- Links the magnet ring of a quadcopter's outrunner motor to its shaft and propeller, and lets cooling air through.
- Datum: z from the motor's foot, in mm, on the shaft's axis.
- Shaft: 5.535 mm seat, pressed in from below until its 7.5 mm collar stops at z 16.
- Steel ring: 33.5 mm outside, top face at z 15.2, with a seat 31.9 mm across and 1.7 mm deep.
- Magnets end at z 13.4, between radii 14.25 and 15.35.
- Still windings reach z 15.2 inside radius 13.
- A propeller hub 13.5 mm across sits on z 20.5, clamped by a nut at 1.2 N m.
- It turns at 24,000 rpm with up to 0.37 N m; low mass and true running matter.
- Make 20,000 a year.

Shaft bore, ring seat and propeller face must run true to one another at 24,000 rpm, so the cap is turned from bar. 7075-T6 is light and strong enough for the press fit at the hub.

The bore is 5.5 mm for the 5.535 mm shaft. A spigot of 31.94 mm presses 0.04 mm tight into the ring and is 1.5 mm long, so the rim seats on the ring's top face before the spigot bottoms. It ends 0.3 mm above the magnets. The underside at z 16 clears the windings by 0.8 mm.

Six windows between radii 7.6 and 14.2 pass the air and leave spokes 2.2 mm wide. At their outer ends 0.37 N m makes 26 N, or 4.3 N a spoke. Even as a cantilever 6.6 mm long, a 2.2 × 1.9 mm spoke sees only 19 MPa. The crown thickens toward the hub, where the propeller is clamped on a 13 mm face. Window corners of 1.3 mm radius suit a 2.5 mm end mill.

The model, in FreeCAD:

```python
"""Bell cap."""

import FreeCAD as App
import Part
from FreeCAD import Vector

BELL_D = 33.5
RING_TOP = 15.2
SPIGOT_D = 31.9
SPIGOT_L = 1.5
SPIGOT_BORE = 29.8
CAP_UNDER, SEAT_Z, SEAT_D, HUB_BORE = 16, 20.5, 13, 5.5
CAP_CROWN = [(BELL_D / 2, 16.6), (15.2, 17.7), (7.2, 19.4), (SEAT_D / 2, 19.9)]
SPOKES, SPOKE_W, VENT_R, VENT_CORNER = 6, 2.2, (7.6, 14.2), 1.3
RING_PRESS = 0.04
EDGE = 0.3


def half_section(points):
    """A half section of (radius, z) points, to revolve about z."""
    corners = [Vector(r, 0, z) for r, z in points]
    return Part.Face(Part.makePolygon(corners + corners[:1]))


def cap_section():
    """The top from the rim inward, and the underside from the rim inward."""
    spigot, end = (SPIGOT_D + RING_PRESS) / 2, RING_TOP - SPIGOT_L
    top = [*CAP_CROWN, (SEAT_D / 2, SEAT_Z), (HUB_BORE / 2, SEAT_Z)]
    under = [(BELL_D / 2, RING_TOP), (spigot, RING_TOP), (spigot, end + EDGE), (spigot - EDGE, end), (SPIGOT_BORE / 2, end), (SPIGOT_BORE / 2, CAP_UNDER),
             (HUB_BORE / 2 + EDGE, CAP_UNDER), (HUB_BORE / 2, CAP_UNDER + EDGE)]
    return top, under


def cap_vents():
    ring = Part.makeCylinder(VENT_R[1], SEAT_Z).cut(Part.makeCylinder(VENT_R[0], SEAT_Z))
    spoke = Part.makeBox(BELL_D / 2, SPOKE_W, SEAT_Z, Vector(0, -SPOKE_W / 2, 0))
    spokes = [spoke.rotated(Vector(0, 0, 0), Vector(0, 0, 1), i * 360 / SPOKES) for i in range(SPOKES)]
    vents = []
    for vent in ring.cut(spokes).Solids:
        upright = [e for e in vent.Edges if e.BoundBox.ZLength > SEAT_Z / 2]
        vents.append(vent.makeFillet(VENT_CORNER, upright))
    return vents


top, under = cap_section()
cap = half_section(top + under[::-1]).revolve(Vector(0, 0, 0), Vector(0, 0, 1), 360)
cap = cap.cut(cap_vents())

result = cap
Part.show(result)
```
